A mower's engine belts are tightened by an idler on a swinging arm, and the arm needs a firm mounting on the 4 mm chassis wall. Taking the arm's pivot as datum, an M10 clamp bolt stands 95 mm away; it passes through the arm's curved slot and on through an 11 mm hole in the wall to a nut outside. The wall has no hole at the pivot, where an M10 bolt enters from the arm's side and reaches 10.7 mm past the arm's seat. That seat must lie 12 mm inside the wall to bring the idler in line with the belts. The belts press on the idler with up to 300 N, 43 mm out from the seat. One is needed per machine, 200 a year, in a dusty and oily bay.

Two bolts 95 mm apart and a seat 12 mm off the wall suggest one solid strip rather than two bosses, which would have to be welded level with each other. I laser cut it from 12 mm S235 plate, so the plate's own thickness sets the idler's line, and weld it to the wall.

The strip is 28 mm wide with round ends, 123 mm overall. That leaves 9 mm of steel around the pivot thread and gives the arm a flat face to slide on between the bolts.

The pivot hole is tapped M10 right through. The bolt's 10.7 mm fills more than one diameter of thread and stops short of the blind wall. The clamp hole is a plain 11 mm, since its nut is outside. The belts' tilting load is only 300 x 0.043 = 13 N m, so stiffness and thread depth govern here, not stress.

The part in build123d (millimetres):

```python
"""Tensioner pad."""

import math
from build123d import *

CLEAR = {3: 3.4, 4: 4.5, 5: 5.5, 6: 6.6, 8: 9, 10: 11, 12: 13.5}
TENSION_T = 12
ENGINE_SLOT_R = 95
ENGINE_CLAMP = 94


def side(x):
    """The plane at x, with (y, z) as its axes; it faces +x."""
    return Plane.YZ.offset(x)


def polar(radius, angle, centre=(0, 0)):
    return centre[0] + radius * math.cos(math.radians(angle)), centre[1] + radius * math.sin(math.radians(angle))


def circles(plane, diameter, spots=((0, 0),)):
    with BuildSketch(plane) as sketch:
        with Locations(*spots):
            Circle(diameter / 2)
    return sketch.sketch


def slots(plane, width, spans):
    with BuildSketch(plane) as sketch:
        for a, b in spans:
            with Locations(((a[0] + b[0]) / 2, (a[1] + b[1]) / 2)):
                SlotCenterToCenter(math.dist(a, b), width, rotation=math.degrees(math.atan2(b[1] - a[1], b[0] - a[0])))
    return sketch.sketch


def cut(sketch, depth, both=False):
    extrude(sketch, depth, both=both, mode=Mode.SUBTRACT)


ENGINE_ARM_BOLTS = [(0, 0), polar(ENGINE_SLOT_R, ENGINE_CLAMP)]

pivot, clamp = ENGINE_ARM_BOLTS
with BuildPart() as part:
    extrude(slots(side(0), 28, [ENGINE_ARM_BOLTS]), TENSION_T)
    cut(circles(side(0), 10, [pivot]), TENSION_T)
    cut(circles(side(0), CLEAR[10], [clamp]), TENSION_T)

result = part.part
```
